This part feeds tank air to a compressor's pressure switch and is the only thing that holds the switch up, together with the regulator, gauges and hose coupler on it. The switch has a G1/4 female thread, 13 mm deep, and its lower face sits 78 mm above the tank's domed steel top, measured on the part's upright axis; there the dome is 2.5 mm thick and slopes at 20°, and it can be drilled to suit. A user may pull the coupler with 100 N in any direction, 145 mm to the side of the axis and 25 mm above the switch's lower face, while the air inside is at up to 11 bar and damp; 30,000 are needed a year.

Hose pull sizes this piece, not pressure. A downward pull bends it with 100 × 145 = 14.5 Nm. The weakest section is the relief groove under the thread, 11.2 mm outside and 7.2 mm inside, where that gives 127 MPa. S235 yields at 235 MPa and welds well to the dome. A sideways pull twists the sealed thread as hard, which is to be tested.

Below the thread the outside grows to 17.2 mm, which leaves a 5 mm wall and a shoulder for the switch. 

The body reaches 90 mm below the shoulder, so it passes right through the sloping dome, even on the low side, and can be welded all round from outside.

It is sawn from thick tube, so there is no long hole to drill, then turned and threaded. The G1/4 thread ends 12 mm above the shoulder, inside the switch's 13 mm. The thread is masked when the tank is powder-coated.

CAD program (FreeCAD, mm):

```python
"""Standpipe."""

import FreeCAD as App
import Part
from FreeCAD import Vector

G14 = (13.157, 1.337)
PIPE_D = 17.2
PIPE_BORE = 7.2
PIPE_L = 90
PIPE_THREAD = 12

r, t = PIPE_D / 2, G14[0] / 2  # G1/4 for the switch

points = [
    (PIPE_BORE / 2, -PIPE_L),
    (r, -PIPE_L),
    (r, -1),
    (r - 1, 0),
    (5.6, 0),
    (5.6, 2.5),
    (t, 2.5),
    (t, PIPE_THREAD - 1),
    (t - 1, PIPE_THREAD),
    (PIPE_BORE / 2, PIPE_THREAD),
]
profile = Part.makePolygon([Vector(x, 0, z) for x, z in points + points[:1]])
result = Part.Face(profile).revolve(Vector(0, 0, 0), Vector(0, 0, 1), 360)

Part.show(result)
```
